- Locks two sliding tubes together by dropping through the outer one into a notch of the inner one.
- Distances in mm from the arm's axis, toward the front, pin locked.
- Notch: floor at 6, mouth at 8, 5 wide and 6.5 long, square walls.
- Outer tube's wall: 8.5 to 11, hole 4.5 mm. Above it a plastic guide, bore 4.7 mm, up to 14.7.
- A rocker's fork lifts and lowers the pin by 2.9 mm. Its rounded nose is 1.9 mm thick, centred at 16.5, with a slot 3.75 mm wide that enters from the side.
- The housing's ceiling is at 22.5.
- Load: 500 N along the arm, in shear between the tubes. It must not cam out.
- Rain and grit, no grease.
- 80,000 a year.

Shear sets the section and wet grit the material. At 4.4 mm diameter the pin slides in the 4.5 mm hole, and 500 / 15.2 = 33 MPa is light work for 304 stainless steel.

The shank is plain, and only a 0.2 mm chamfer breaks its tip. That leaves 1.8 mm of straight side against the notch's square wall, so a pull along the arm has no slope to lift the pin by. The bearing pressure is 500 / (4.4 × 1.8) = 63 MPa.

Near the top a neck, 3.55 mm thick and 2.1 mm long, takes the fork with 0.2 mm of play in all, so the rocker can tip without binding. A 6 mm head, 1 mm thick, keeps the fork from slipping off when it lifts. The whole pin is 12.55 mm long and stays below the ceiling when raised. It is headed in one blow and the neck is rolled, with no turning.

The model, in CadQuery:

```python
"""Lock pin. Its tip is at z = 0, 6 mm from the arm's axis, and +Z points to the front.

LOCK_TIP and FORK_Y are places from the arm's axis, negative toward the front.
"""

import cadquery as cq

TUBE_DEPTH = 18
CHANNEL_DEPTH = 1
NOTCH_DEPTH = 2
FORK_Y = -16.5
LOCK_D = 4.4
LOCK_CHAMFER = 0.2
LOCK_TIP = -TUBE_DEPTH / 2 + CHANNEL_DEPTH + NOTCH_DEPTH
NECK_D, NECK_LENGTH, LOCK_HEAD, LOCK_HEAD_HEIGHT = 3.55, 2.1, 6, 1
NECK_Z = LOCK_TIP - FORK_Y - NECK_LENGTH / 2

result = (
    cq.Workplane("XY")
    .circle(LOCK_D / 2)
    .extrude(NECK_Z)
    .faces("<Z")
    .edges()
    .chamfer(LOCK_CHAMFER)
    .faces(">Z")
    .workplane()
    .circle(NECK_D / 2)
    .extrude(NECK_LENGTH)
    .faces(">Z")
    .workplane()
    .circle(LOCK_HEAD / 2)
    .extrude(LOCK_HEAD_HEIGHT)
)
```
